Three of these coil groups lie side by side in the stator of a four-pole motor, each with 120° for its end turns. The core is 102 mm long with a 98 mm bore and 36 slots, from 50 to 65 mm radius and 5 to 7.6 mm wide; 0.25 mm liners stand out 3 mm at both ends, and a 0.8 mm wedge closes each slot. A group fills three neighbouring slots and three more 90° on. Two groups in series take 266 V at 60 Hz and 2.9 A, with about 0.7 T in the air gap. Separators of 0.25 mm stand between the end turns of neighbouring groups, and lacing cord 1.2 mm wide passes between the coil sides beyond the liners. A second tier of end turns needs the room inside 61 mm radius, through-bolts start at 75.5 mm, and 32 mm is free beyond the core. The yearly need is 6,000 groups.

The gap field sets the turns: 288 a phase give 266/(4.44 × 60 × 288 × 0.96) = 3.6 mWb a pole, or 0.72 T at the peak. Two groups of three coils make that 48 turns a coil. In 1.0 mm copper wire the current density is 2.9/0.785 = 3.7 A/mm², and copper fills about 47% of the lined slot.

The coils are concentric, so they nest and can be drawn into the slots one group at a time. Beyond the liners the coil sides bend outward and spread, reaching their tier 8 mm from the core. The end turns then run round between 61 and 71 mm radius and stop 28 mm from the core. This leaves the bore side free for the second tier, 4.5 mm to the through-bolts and 4 mm at the end. The arch has 14 mm shoulders, where the wires turn from the slots into the girth.

CAD program (CadQuery, mm):

```python
"""Outer winding."""

import math
import cadquery as cq

CORE_L = 102
SLOTS = 36
SLOT_TOP = (50, 2.5)
SLOT_BOTTOM = (65, 3.8)
LINER_T = 0.25
LINER_OUT = 3
PHASES = 3
POLES = 4
WEDGE_T = 0.8
CORD_W = 1.2
SLOT_STEP, BELT = 360 / SLOTS, SLOTS // (PHASES * POLES)  # slots of one phase under one pole
COIL_NECK_L, COIL_END_L, COIL_SHOULDER = 8, 28, 14
COIL_TIERS = [(61, 71), (51.2, 61 - LINER_T)]  # radii of the outer and the inner end turns


def polar(r, angle):
    return r * math.cos(math.radians(angle)), r * math.sin(math.radians(angle))


def tan(angle):
    return math.tan(math.radians(angle))


def meridian(angle):
    """The plane through the shaft at that angle: station, radius."""
    return cq.Plane(origin=(0, 0, 0), xDir=(1, 0, 0), normal=(0, *polar(1, angle + 90)))


def outline(low, root, high, back):
    """A trapezoid on the u axis, from half width root at low to half width back at high."""
    return cq.Sketch().polygon([(low, -root), (high, -back), (high, back), (low, root), (low, -root)])


CORE_MIDDLE = (CORE_L / 2, 0, 0)
GROUP_START, GROUP_ARC = -SLOT_STEP / 2, 360 / PHASES  # of a group's end turns, from its first slot


def slot_room(start):
    """What the liner leaves of a slot, from that radius outward."""
    (top, narrow), (bottom, wide) = SLOT_TOP, SLOT_BOTTOM
    slope = (wide - narrow) / (bottom - top - 2 * LINER_T)
    root = narrow - LINER_T + (start - top - LINER_T) * slope
    room = outline(start, root, bottom - LINER_T, wide - LINER_T)
    return room.vertices(">X").fillet(2.5 - LINER_T).reset()


def end_turns(inner, outer):
    """The arch that joins a group's coil sides over one pole pitch, in front of the core; each end lies on a separator."""
    corners = [(CORE_L + COIL_NECK_L, inner), (CORE_L + COIL_END_L, inner), (CORE_L + COIL_END_L, outer), (CORE_L + COIL_NECK_L, outer)]
    arch = cq.Workplane(meridian(GROUP_START)).polyline(corners).close().revolve(GROUP_ARC, (0, 0, 0), (1, 0, 0))
    for end in (GROUP_START, GROUP_START + GROUP_ARC):
        separator = cq.Workplane(meridian(end)).rect(4 * CORE_L, 4 * outer).extrude(LINER_T / 2, both=True)
        arch = arch.cut(separator)
    arch = arch.edges(">X and %LINE").fillet(COIL_SHOULDER)
    return arch.edges(">X and %CIRCLE").fillet(4)


def coil_side(inner, outer):
    """One slot's conductors, which bend to their tier beyond the liner and spread up to the lacing."""
    (top, narrow), (bottom, wide) = SLOT_TOP, SLOT_BOTTOM
    (low, root), (high, back) = [(r, r * tan(SLOT_STEP / 2) - CORD_W / 2) for r in (inner + 0.35, outer - 0.15)]
    at_liner = outline(top + 1.1, narrow - LINER_T, bottom - 0.3, wide - LINER_T).vertices().fillet(1).reset()
    at_lacing = outline(low, root, high, back).vertices().fillet(1).reset()
    neck = (
        cq.Workplane("YZ", origin=(CORE_L + LINER_OUT, 0, 0))
        .placeSketch(at_liner, at_lacing.moved(cq.Location((0, 0, COIL_NECK_L - LINER_OUT))))
        .loft()
    )
    return (
        cq.Workplane("YZ", origin=(-LINER_OUT, 0, 0))
        .placeSketch(slot_room(top + LINER_T + WEDGE_T))
        .extrude(CORE_L + 2 * LINER_OUT)
        .union(neck)
        .union(neck.mirror("YZ", CORE_MIDDLE))
    )


def coil_group(inner, outer):
    """Each phase has an outer and an inner group, which lie opposite. Its three concentric coils are drawn as the room they fill"""
    arch, side = end_turns(inner, outer), coil_side(inner, outer)
    group = arch.union(arch.mirror("YZ", CORE_MIDDLE))
    for pole in (0, 360 / POLES):
        for k in range(BELT):
            group = group.union(side.rotate((0, 0, 0), (1, 0, 0), pole + k * SLOT_STEP))
    return group


result = coil_group(*COIL_TIERS[0])
```
